Inside a robot's tool joint, the thin cup of a strain wave gear has to drive the tool flange. Design the link between them, 300 a year.

Along the axis, the cup's end face is at 0: a 40 mm boss with a 20 mm bore, 3 thick, and eight M4 clearance holes on a 30 circle. At 6.5 is the back of a crossed roller bearing's inner ring, bore 40, which may be touched only up to 48.7 diameter. The tool flange fills that bore. It stops at 6.65, and has a 16 mm centring bore, 2.85 deep, and eight M4 threads on the same 30 circle.

The screws come from inside the cup. They should also clamp the bearing's inner ring against the tool flange's shoulder. Torque peaks at 25 N m, reversing. Grease has to flow through the middle.

One disc can drive, centre and clamp, provided it stays stiff between the screws and the bearing ring. I turn it from 42CrMo4; aluminium would be softer under the narrow ring contact.

The disc is 48 across and 6.5 thick. It touches the bearing ring out to 47.4 mm, where its 0.3 mm chamfer begins, and stops short of the rollers. Because the flange ends 0.15 further on, the plate meets the ring first, and the eight M4 screws pull it tight.

A 20 mm spigot centres the cup, and a 16 mm one on the other side enters the flange, each 2 mm long and 0.03 under its bore. Turned in one clamping, they keep cup and tool on one axis to within 0.03 mm, the play of the two fits.

At 25 N m the screw circle carries 25 / 0.015 = 1.7 kN, about 210 N at each screw, which friction under the clamped faces should hold. A 6.6 mm hole passes the grease.

The part in CadQuery (millimetres):

```python
"""Output plate. The cup's end face lies at z = 80.5, and z runs on toward the tool flange."""

import cadquery as cq

PLAY = 0.03
FLAT_L = 18
CUP_BORE = 20
J6_CUP_BOLTS = {"m": 4, "pcd": 30, "count": 8, "start": 22.5}
DRAIN_D = 6
SNOUT_Y = (46, 62.5)
J6_BEARING_Y = 87
FLANGE_D = 50
HUB_PILOT = (16, 2)
CLEARANCE = {3: 3.4, 4: 4.5, 5: 5.5, 6: 6.6, 8: 9, 10: 11, 12: 13.5, 16: 18}

EDGE = 0.3  # chamfer on small pieces
PLATE_Z = SNOUT_Y[1] + FLAT_L

plate = (
    cq.Workplane("XY", origin=(0, 0, PLATE_Z))
    .circle((FLANGE_D - 2) / 2)
    .extrude(J6_BEARING_Y - PLATE_Z)
    .edges("%CIRCLE")
    .chamfer(EDGE)
    .faces(">Z")
    .workplane()
    .circle((HUB_PILOT[0] - PLAY) / 2)
    .extrude(HUB_PILOT[1])
    .faces(">Z")
    .edges()
    .chamfer(EDGE)
    .faces("<Z")
    .workplane()
    .circle((CUP_BORE - PLAY) / 2)
    .extrude(2)
    .faces("<Z")
    .edges()
    .chamfer(EDGE)
    .faces(">Z")
    .workplane()
    .hole(CLEARANCE[DRAIN_D])
)

# Clearance holes for screws
plate = (
    plate.copyWorkplane(cq.Workplane("XY", origin=(0, 0, J6_BEARING_Y)))
    .polarArray(J6_CUP_BOLTS["pcd"] / 2, J6_CUP_BOLTS["start"], 360, J6_CUP_BOLTS["count"])
    .hole(CLEARANCE[J6_CUP_BOLTS["m"]])
)

result = plate
```
